- Sets the speed of a laboratory mixer, turned by gloved fingers through 300° against about 12 N mm.
- Datum: the panel's face, on the shaft's axis.
- Shaft: 6 mm, split, with 18 fine teeth over its last 7 mm; it ends 12.7 mm above the panel.
- To be covered: a nut 10 mm across flats and 2 mm high, and a 7 mm bush that ends 2.7 mm above the panel.
- Scale marks on the panel run from 11 to 14.2 mm from the axis; their outer ends must stay in sight.
- Wiped with water or 70% ethanol.
- 8,000 needed a year.

Gloved fingers need something to push against, so the knob is a dome 23 mm across and 16 mm high with two ribs that stand about 1 mm proud. Over the ribs it measures under 25 mm, which leaves the outer ends of the marks visible. With two ribs alike, the knob would look the same half a turn on, and a fast setting could be read as a slow one. So the pointer rib (at +x) has a half-round groove 1 mm wide and 0.5 mm deep along its crest, which runs out where the rib sinks into the dome. It is filled with white two-component paint, which withstands wiping with ethanol.

It is injection moulded in ABS as a hollow dome with a 2 mm wall, parted at the rim. Ribs that kept their curve down to the rim would draw in by 0.12 mm over the last 1.8 mm and catch in the mould. So they run straight down over that length, with 1° of draft, and the knob measures 24.7 mm over the ribs. The dome covers the nut and takes in the end of the bush, with the rim 2 mm off the panel.

A hub 8.8 mm across hangs from the dome. Its 5.8 mm bore is tighter than the 6 mm shaft: the split shaft springs in and its teeth bite, over 5.9 mm of length. No screw is needed for 12 N mm. The bore steps down to a seat for the shaft's end, and the hub is cored out above that to avoid a thick lump under the visible top.

The model, in FreeCAD:

```python
"""Knob. Its rim lies at z = 0, which is 2 above the panel's face; z points away from the panel."""

import math

import FreeCAD as App
import Part
from FreeCAD import Vector

DRAFT = 1
PANEL_WALL = 2.1
KNOB_R, KNOB_H, KNOB_WALL, KNOB_LIFT = 11.5, 16, 2, 2
KNOB_RIB_R, KNOB_RIB_PATH = 2.3, ((9.7, -1), (9.3, 6), (3, 12.8))
KNOB_GROOVE_R = 0.5
KNOB_HUB_R, KNOB_HUB_Z, KNOB_BORE, POT_SHAFT_L = 4.4, 4.8, 5.8, 15
BOARD_GAP = 10.2
POT_H = 10  # the potentiometer's body, from its board up to where POT_SHAFT_L starts
KNOB_SEAT = POT_H + POT_SHAFT_L - BOARD_GAP - PANEL_WALL - KNOB_LIFT


def dome(inset=0):
    """The knob's body: the top of an ellipsoid, whose equator lies 1 below its rim."""
    r, h = KNOB_R - inset, KNOB_H + 1 - inset
    top = Vector(0, 0, h - 1)
    ellipse = Part.Ellipse(top, Vector(r, 0, -1), Vector(0, 0, -1))
    rim_angle = math.acos(1 / h)  # from the top down to z = 0
    rim = ellipse.value(rim_angle)
    profile = Part.Wire([
        ellipse.toShape(0, rim_angle),
        Part.makeLine(rim, Vector(0, 0, 0)),
        Part.makeLine(Vector(0, 0, 0), top),
    ])
    return Part.Face(profile).revolve(Vector(0, 0, 0), Vector(0, 0, 1), 360)


# the pointer rib and its twin, which sink into the dome
ridge = Part.Arc(*[Vector(x, 0, z) for x, z in KNOB_RIB_PATH]).toShape()
start = ridge.valueAt(ridge.FirstParameter)
direction = ridge.tangentAt(ridge.FirstParameter)
section = Part.Face(Part.Wire(Part.makeCircle(KNOB_RIB_R, start, direction)))
sweep_angle = math.degrees(ridge.LastParameter - ridge.FirstParameter)
rib = section.revolve(ridge.Curve.Center, ridge.Curve.Axis, sweep_angle)
# from their widest point they run straight down to the rim, so that they leave the mould
widest = ridge.Curve.Center + Vector(ridge.Curve.Radius, 0, 0)
rib = rib.common(Part.makeBox(2 * KNOB_R, 2 * KNOB_R, KNOB_H, Vector(0, -KNOB_R, widest.z)))
foot_r = KNOB_RIB_R + widest.z * math.tan(math.radians(DRAFT))
foot = Part.makeCone(foot_r, KNOB_RIB_R, widest.z, Vector(widest.x, 0, 0))
twin = rib.fuse(foot).mirror(Vector(0, 0, 0), Vector(1, 0, 0))

# the pointer's groove, for white paint: cut before the dome is added, so that it runs out there
groove = Part.makeTorus(
    ridge.Curve.Radius + KNOB_RIB_R, KNOB_GROOVE_R, ridge.Curve.Center, ridge.Curve.Axis
)
rib = rib.cut(groove).fuse(foot)
knob = dome().multiFuse([rib, twin])

# the cavity leaves the hub standing
hub_h = KNOB_H - KNOB_HUB_Z
hub = Part.makeCone(
    KNOB_HUB_R, KNOB_HUB_R + hub_h * math.tan(math.radians(DRAFT)), hub_h, Vector(0, 0, KNOB_HUB_Z)
)
knob = knob.cut(dome(KNOB_WALL).cut(hub))

# the 6 mm split shaft springs into it, and its 18 teeth bite
bore = Part.makeCylinder(KNOB_BORE / 2, KNOB_SEAT - KNOB_HUB_Z, Vector(0, 0, KNOB_HUB_Z))
knob = knob.cut(bore)

# cored out above the shaft's end
core_r = KNOB_BORE / 2 - 0.7
core_h = KNOB_H - KNOB_WALL - KNOB_SEAT
core = Part.makeCone(
    core_r, core_r - core_h * math.tan(math.radians(2)), core_h, Vector(0, 0, KNOB_SEAT)
)
knob = knob.cut(core)

result = knob.removeSplitter()
Part.show(result)
```
